One of the phase contacts in a 16 A industrial socket: it joins a wire to a 5 mm plug pin. Datum: z = 0 on the contact's axis at the panel, forward positive.

- Mouth at z 21, to set the make order. It must grip worn pins down to 4.8 mm.
- Room: bore 8.7 mm at z 1.4, narrowing to 8.2 mm at z 21.6. Behind the step at z 1.4, a guide of about 9.7 mm at its tightest runs to a stop at z -14.5. Some end float is wanted.
- A steel ring backs the grip: 6.2 mm inside, 0.3 mm thick, 4 mm wide, slipped on from the front.
- Wire of 1.5 to 4 mm² from the rear, centred at x -0.6, stripped 10 mm.
- Clamp screw M3.5 × 0.6, 8 mm long, along x at z -9.5, tightened to 0.8 N m.
- Pull or push 30 N.
- 150,000 a year.

A round part with bores at both ends suits turning, and C360 brass cuts freely and conducts well. Cross-drilling, tapping and slitting follow.

- Four fingers, slit 18 mm deep, close to a 4.6 mm mouth, so even a 4.8 mm pin is gripped. A 5 mm pin spreads each by 0.2 mm.
- The gripping land opens slightly inward, so it lies flat on the pin once the fingers have spread.
- The ring's groove is 6.2 mm across and 4.2 mm long. A 6.5 mm crest in front keeps the ring on, with a taper ahead of it for fitting.
- The 9.5 mm body has its shoulder at z 1, 0.4 mm short of the step, and that is the end float.
- The wire bore is 3.6 mm by 10.5 mm deep. Its 0.6 mm offset leaves 3.5 mm of metal for the thread, one diameter.
- About 3.7 mm of solid brass separates the two bores.

The model, in CadQuery:

```python
"""Phase sleeve."""

import cadquery as cq
from math import radians, tan

PHASE_PIN = 5
EARTH_PIN = 7
EARTH = -90
NEUTRAL, *PHASES = [EARTH + 72 * k for k in range(1, 5)]
MOUTH_Z = {EARTH: 31, NEUTRAL: 23.5} | dict.fromkeys(PHASES, 21)  # earth, then neutral, makes first and breaks last
FINGER_OVER, BODY_OVER, RELIEF_OVER, LAND, LAND_TAPER, SLIT_W = 1.8, 4.5, 0.2, 5, 0.06, 0.8
MOUTH_D = {PHASE_PIN: 4.6, EARTH_PIN: 6.5}  # under the 4.8 and 6.8 withdrawal gauges of IEC 60309-2
SLIT_L = {PHASE_PIN: 18, EARTH_PIN: 21}
BORE_END = 2.6
SHOULDER_Z = 1
SLEEVE_END = -14.5
WIRE_BORE_D, WIRE_BORE_L, WIRE_OFFSET = 3.6, 10.5, 0.6  # for 1.5 to 4 mm2; off centre, to leave metal for the thread
CLAMP_Z = -9.5
CLAMP_D = 3.5
CLAMP_L = 8
CLIP_T = {PHASE_PIN: 0.3, EARTH_PIN: 0.4}
CLIP_SEAT_W = 4.2
CLIP_FROM_MOUTH = 1.5


def sleeve_outside(pin, mouth):
    """(radius, z) of the turned outside, from the mouth past the spring ring's groove to the rear end."""
    finger, body = (pin + FINGER_OVER) / 2, (pin + BODY_OVER) / 2
    seat, crest, groove = finger - CLIP_T[pin], finger - CLIP_T[pin] / 2, mouth - CLIP_FROM_MOUTH
    return [(seat - 0.05, mouth), (crest, mouth - 1), (crest, groove), (seat, groove), (seat, groove - CLIP_SEAT_W), (finger, groove - CLIP_SEAT_W),
            (finger, SHOULDER_Z), (body, SHOULDER_Z), (body, SLEEVE_END)]


def sleeve_inside(pin, mouth):
    """(radius, z) of the pin bore: a funnel, a tapered land that lies flat on the pin once the fingers are spread, and a relief."""
    land, relief = MOUTH_D[pin] / 2, (pin + RELIEF_OVER) / 2
    return [(land + 0.4, mouth), (land, mouth - 0.8), (land + LAND_TAPER, mouth - LAND), (relief, mouth - LAND - 2), (relief, BORE_END)]


def pilot_hole(pin):
    """Radius of the drilled hole under the pin bore, z of its end and z of its point."""
    radius = (MOUTH_D[pin] - 0.1) / 2
    return radius, BORE_END - 1, BORE_END - 1 - radius * tan(radians(20))


pin = PHASE_PIN
mouth = MOUTH_Z[PHASES[0]]

radius, end, point = pilot_hole(pin)
sleeve = (
    cq.Workplane("XZ")
    .polyline([*sleeve_outside(pin, mouth), (0, SLEEVE_END), (0, point), (radius, end), (radius, BORE_END), *reversed(sleeve_inside(pin, mouth))])
    .close()
    .revolve(360, (0, 0), (0, 1))
)

# Four fingers
slit = cq.Workplane("XY", origin=(0, 0, mouth - SLIT_L[pin])).box(2 * pin, SLIT_W, SLIT_L[pin], centered=(True, True, False))
sleeve = sleeve.cut(slit).cut(slit.rotate((0, 0, 0), (0, 0, 1), 90))

# Wire bore and M3.5 cross hole
wire_bore = (
    cq.Workplane("XZ", origin=(-WIRE_OFFSET, 0, SLEEVE_END))
    .polyline([(0, 0), (WIRE_BORE_D / 2, 0), (WIRE_BORE_D / 2, WIRE_BORE_L), (0, WIRE_BORE_L + WIRE_BORE_D / 2 * tan(radians(31)))])
    .close()
    .revolve(360, (0, 0), (0, 1))
)
cross_hole = cq.Workplane("YZ", origin=(-WIRE_OFFSET, 0, CLAMP_Z)).circle(CLAMP_D / 2).extrude(CLAMP_L)
sleeve = sleeve.cut(wire_bore).cut(cross_hole)

result = sleeve
```
